A robot's forearm hangs on a hobby servo, whose spline must carry torque only. This part joins servo and forearm and takes the side loads.

Datum: the outer face of the servo's disc horn.
- Horn: 30 mm across, 3 mm thick, four M3 threads on a 22 mm circle. A screw head 5.7 mm across stands on its centre and must stay within reach of a key.
- Forearm plate: its face lies at 16.5 mm. Four M3 screws run from it, through this part, into the horn.
- A fixed sleeve of printed PETG surrounds the part, bored to 34.0 mm. Its wall is whole from 2.4 to 15.5 mm.
- Motion: 0 to 90 degrees at up to 90 degrees/s, dry, without upkeep.
- Load: 30 N sideways at the forearm's tip, 260 mm from the axis. A few millimetres of shake there are acceptable.
- Two a year.

It rubs dry on PETG, slowly and seldom. Acetal slides well without grease and turns cleanly, so the part is turned and bored from acetal bar and its screw holes drilled in a jig.

The outside is 33.85 mm, 0.15 mm under the sleeve. Over the 13.1 mm of whole wall that play lets the tip move about 0.15 / 13.1 × 260 = 3 mm to either side of the middle, which the brief allows.

A recess 30.1 mm across and 1.5 mm deep drops over the horn and centres the part on the servo's axis. Beyond the horn's face it is 16.5 mm long, so the forearm plate clamps it hard.

The 13 mm bore clears the horn's centre screw and lets a key reach it. Four 3.4 mm holes on the 22 mm circle pass the clamping screws, with 2.8 mm of acetal between them and the bore. Edges are chamfered 0.3 mm.

The model, in build123d:

```python
"""Elbow journal. Turns in the bracket's sleeve, clamped between the horn and the forearm's root plate."""

import math
from build123d import *

BOARD = 5
PLY_DECK = 9
CLEAR = {2.5: 2.8, 3: 3.4, 4: 4.5, 5: 5.5, 8: 9}  # clearance holes
WASHER = {2.5: (2.7, 6, 0.5), 3: (3.2, 7, 0.5), 4: (4.3, 9, 0.8), 5: (5.3, 10, 1)}  # ISO 7089: bore, outside, thickness
EDGE = 0.3
TORSO_W = 455
MAGNET_H = 4
ARM_KEEPER = 5
ARM_W = 42
ARM_GAP = 3
ROOT_T = PLY_DECK
UPPER_X = TORSO_W / 2 + ARM_GAP
FORE_X = UPPER_X + ARM_W + ARM_GAP
CATCH = MAGNET_H + WASHER[ARM_KEEPER][2]
SPINE_FACE, ROOT_FACE = (x + ARM_W - BOARD - CATCH for x in (UPPER_X, FORE_X))
ROOT_X = ROOT_FACE - ROOT_T
HORN_TOP = 18
HORN_CIRCLE = 22
HORN_SEAT_D, HORN_SEAT_L = 30.1, 1.5  # the recess that centres the horn
GROMMET_T = 1.5
ELBOW_BORE = 34
ELBOW_PLAY = 0.15
ELBOW_JOURNAL_BORE = 13
ELBOW_SERVO_X = SPINE_FACE + GROMMET_T
ELBOW_JOURNAL_L = ROOT_X - ELBOW_SERVO_X - HORN_TOP
BASE = (Align.CENTER, Align.CENTER, Align.MIN)


def polar(r, angle):
    return (r * math.cos(math.radians(angle)), r * math.sin(math.radians(angle)))


def circle_of_four(d):
    return [polar(d / 2, a) for a in (45, 135, 225, 315)]


def boss(x, y, z, d, h, mode=Mode.ADD):
    with Locations((x, y, z)):
        Cylinder(d / 2, h, align=BASE, mode=mode)


def bores(points, z, d, h):
    with Locations(*[(x, y, z) for x, y in points]):
        Cylinder(d / 2, h, align=BASE, mode=Mode.SUBTRACT)


def rims(part, d, z):
    """The round edges of diameter d at height z."""
    return [e for e in part.edges().filter_by(GeomType.CIRCLE) if abs(2 * e.radius - d) < 0.01 and abs(e.arc_center.Z - z) < 0.01]


def horn_hub(part, outside, bore, length):
    """Z runs outward from the servo horn's face. A recess centres the horn, and four screws draw it in."""
    boss(0, 0, -HORN_SEAT_L, outside, HORN_SEAT_L + length)
    bores([(0, 0)], -HORN_SEAT_L, HORN_SEAT_D, HORN_SEAT_L)
    bores([(0, 0)], 0, bore, length)
    chamfer(rims(part, outside, -HORN_SEAT_L) + rims(part, HORN_SEAT_D, -HORN_SEAT_L) + rims(part, outside, length) + rims(part, bore, length), EDGE)
    bores(circle_of_four(HORN_CIRCLE), 0, CLEAR[3], length)


with BuildPart() as part:
    horn_hub(part, ELBOW_BORE - ELBOW_PLAY, ELBOW_JOURNAL_BORE, ELBOW_JOURNAL_L)

result = part.part
```
